Round booms stand out from the side of a gripper's rails, and each needs a foot that locates it and stops it turning. There are eight on a gripper, so 320 a year.

The rail has 17 mm holes at 45 mm pitch, in a channel 27 mm wide and 1.6 mm deep. Neighbouring holes may both be in use. Two of the eight booms hang under the end rails instead and carry only sensors; the channel is the same there, but the 17 mm hole is only 9 mm deep and goes on at 11 mm for the bolt. The boom is 25.4 mm bar with its end turned to 22.07 mm for 10.5 mm, and has a thread on its axis. An M12 class 8.8 bolt, or M10 on two of the eight, comes through the rail from the far side and pulls the boom toward it.

At worst the boom brings 147 N m of bending, taken at the channel's floor, and 28 N m of twist. Booms get moved to other holes now and then, and have to come back to the same place.

Three faces do the work, so this is a turned 6061 piece with two milled flats.

A 16.9 mm spigot, 8 mm long, finds the rail's hole. The 34 mm body is milled to 26.6 mm across, so it drops into the 27 mm channel and cannot spin. It also leaves 11 mm to a neighbour 45 mm away. The flats' 0.4 mm of play still lets the boom turn 1.1° each way until the bolt is tight, which is 3.8 mm from stop to stop at 100 mm off its axis. To bring it back to the same place, turn it against the channel the same way each time while the bolt is tightened.

The boom presses 10 mm deep into a 22 mm bore with 0.07 mm of interference. Its end lands on a 4 mm floor, which the bolt squeezes between boom and rail. The flats leave the bore's wall 2.3 mm at its thinnest.

Bending tries to tip the collar over its flat edge, 13.3 mm from the axis: 147 N m / 13.3 mm = 11 kN, well within an M12 8.8 bolt's preload. The 13 mm through hole passes either bolt.

The part in FreeCAD (millimetres):

```python
"""Boom collar."""

import FreeCAD as App
import Part
from FreeCAD import Vector

LEAD = 0.5  # lead-in chamfer
PLAY = 0.1  # on the spigot's diameter, in the rail's hole
CLEAR = {4: 4.5, 5: 5.5, 6: 6.6, 8: 9.0, 10: 11.0, 12: 13.0}
CHANNEL = 27
HOLE = 17
BOOM_FIT = 22
COLLAR_D, COLLAR_L, COLLAR_FLOOR, COLLAR_SPIGOT, COLLAR_FLATS = 34, 14, 4, 8, CHANNEL - 0.4


def hole(shape, top, *steps, mouth=LEAD):
    """Sinks a hole of (diameter, depth) steps down from the height top, with a lead-in."""
    for d, depth in steps:
        shape = shape.cut(Part.makeCylinder(d / 2, depth, Vector(0, 0, top - depth)))
    if mouth:
        r = steps[0][0] / 2
        shape = shape.cut(Part.makeCone(r, r + mouth, mouth, Vector(0, 0, top - mouth)))
    return shape


def half_section(points):
    """The (radius, z) outline of a turned piece."""
    corners = [Vector(0, r, z) for r, z in points]
    return Part.Face(Part.makePolygon(corners + corners[:1]))


def collar_outline():
    """From the spigot's tip to the front face."""
    spigot, rim = (HOLE - PLAY) / 2, COLLAR_D / 2
    return [(spigot - LEAD, -COLLAR_SPIGOT), (spigot, LEAD - COLLAR_SPIGOT), (spigot, 0), (rim - LEAD, 0), (rim, LEAD), (rim, COLLAR_L - 1), (rim - 1, COLLAR_L)]


section = half_section([(0, -COLLAR_SPIGOT), *collar_outline(), (0, COLLAR_L)])
collar = section.revolve(Vector(0, 0, 0), Vector(0, 0, 1), 360)
flats = Part.makeBox(COLLAR_D + 2, COLLAR_FLATS, 4 * COLLAR_L, Vector(-(COLLAR_D + 2) / 2, -COLLAR_FLATS / 2, -2 * COLLAR_L))
collar = collar.common(flats)
collar = hole(collar, COLLAR_L, (BOOM_FIT, COLLAR_L - COLLAR_FLOOR), (CLEAR[12], COLLAR_L + COLLAR_SPIGOT))

result = collar.removeSplitter()
Part.show(result)
```
